Plastic bins slide along a robot's lane between two steel guide bars, 25 mm high and 5 mm thick, whose inner faces are 276 mm apart while the bins are 238 mm wide there; each bar needs a replaceable lining that spares the bins, at 60 linings a year. Measured from a bend in the bar, its face runs straight for 620 mm one way and flares outward by 10° for 45 mm the other way, with holes for M5 screws at 53 and 553 mm and for M4 screws at 149 and 375 mm on the straight and 25 mm along the flare. A bin may lean on the lining with 130 N.

I choose HDPE because it slides easily against a plastic bin and wears in its place. Extruded strip would have to be bent at the flare and would try to straighten again. Instead I rout the whole outline from 25 mm plate, so the plate's thickness becomes the strip's height and the 10° bend is simply cut.

The strip is 8 mm thick. That brings the guides to 260 mm apart and leaves the bin 11 mm a side, enough to enter a little askew. It also leaves about 3 mm of plastic under an M5 countersunk head that is sunk 2 mm below the face.

All five screws are countersunk 2 mm below the new face, under counterbores 11.2 mm wide for M5 and 9 mm for M4, since any proud head would catch the bin. The one in the flare stands square to the sloping face, so its head lies 2 mm deep all round too. It holds down the end that an entering bin strikes first.

Those 2 mm are the strip's depth to wear. With heads flush when new it would have none: their steel would rub the bins as soon as the face wore at all. The strip must be changed before 2 mm has worn away and the heads begin to touch.

The model, in FreeCAD:

```python
"""Wear strip. The bar's bend is at x = -375 and its straight runs toward +x; the bar's inner face is y = 0, with the bin toward -y, and z = 0 is at mid-height."""

import math
import FreeCAD as App
import Part
from FreeCAD import Vector

YP, UP = Vector(0, 1, 0), Vector(0, 0, 1)
CLEAR = {3: 3.4, 4: 4.5, 5: 5.5, 6: 6.6, 8: 9}  # clearance holes, ISO 273
SINK = 2.24  # countersunk head over thread diameter, ISO 10642


def polar(r, *angles):
    return [(r * math.cos(math.radians(a)), r * math.sin(math.radians(a))) for a in angles]


GUIDE_POST_X = (-322, 178)
BAR_X = (-420, 245)
BAR_H = 25
STRIP_T = 8
WEAR = 2  # depth of the screws' heads under the new face
FLARE = 45
FLARE_ANGLE = 10
STRIP_SCREW_X, FLARE_SCREW = (-226, 0), 25


def holes(shape, d, depth, way, *points):
    for p in points:
        shape = shape.cut(Part.makeCylinder(d / 2, depth, p, way))
    return shape


def countersinks(shape, thread, depth, way, *points):
    shape = holes(shape, CLEAR[thread], depth, way, *points)
    for p in points:
        shape = shape.cut(Part.makeCone(SINK * thread / 2, thread / 2, (SINK - 1) * thread / 2, p, way))
    return shape


FLARE_ALONG, FLARE_OUT = (Vector(*p, 0) for p in polar(1, 180 - FLARE_ANGLE, 90 - FLARE_ANGLE))
KNEE = Vector(BAR_X[0] + FLARE, 0, 0)
STRIP_SCREWS = [(KNEE + FLARE_ALONG * FLARE_SCREW, FLARE_OUT), *[(Vector(x, 0, 0), YP) for x in STRIP_SCREW_X]]


def guide_line(y):
    """The flared line that lies y outside the bar's inner face."""
    tip = KNEE + FLARE_ALONG * FLARE + FLARE_OUT * y
    return [(tip.x, tip.y), (KNEE.x + y * math.tan(math.radians(FLARE_ANGLE / 2)), y), (BAR_X[1], y)]


corners = [Vector(x, y, -BAR_H / 2) for x, y in guide_line(-STRIP_T) + guide_line(0)[::-1]]
part = Part.Face(Part.makePolygon(corners + corners[:1])).extrude(UP * BAR_H)
part = holes(part, SINK * 5, WEAR, YP, *[Vector(x, -STRIP_T, 0) for x in GUIDE_POST_X])
part = countersinks(part, 5, STRIP_T, YP, *[Vector(x, WEAR - STRIP_T, 0) for x in GUIDE_POST_X])
for point, way in STRIP_SCREWS:
    part = holes(part, SINK * 4, WEAR, way, point - way * STRIP_T)
    part = countersinks(part, 4, STRIP_T, way, point - way * (STRIP_T - WEAR))

result = part
Part.show(result)
```
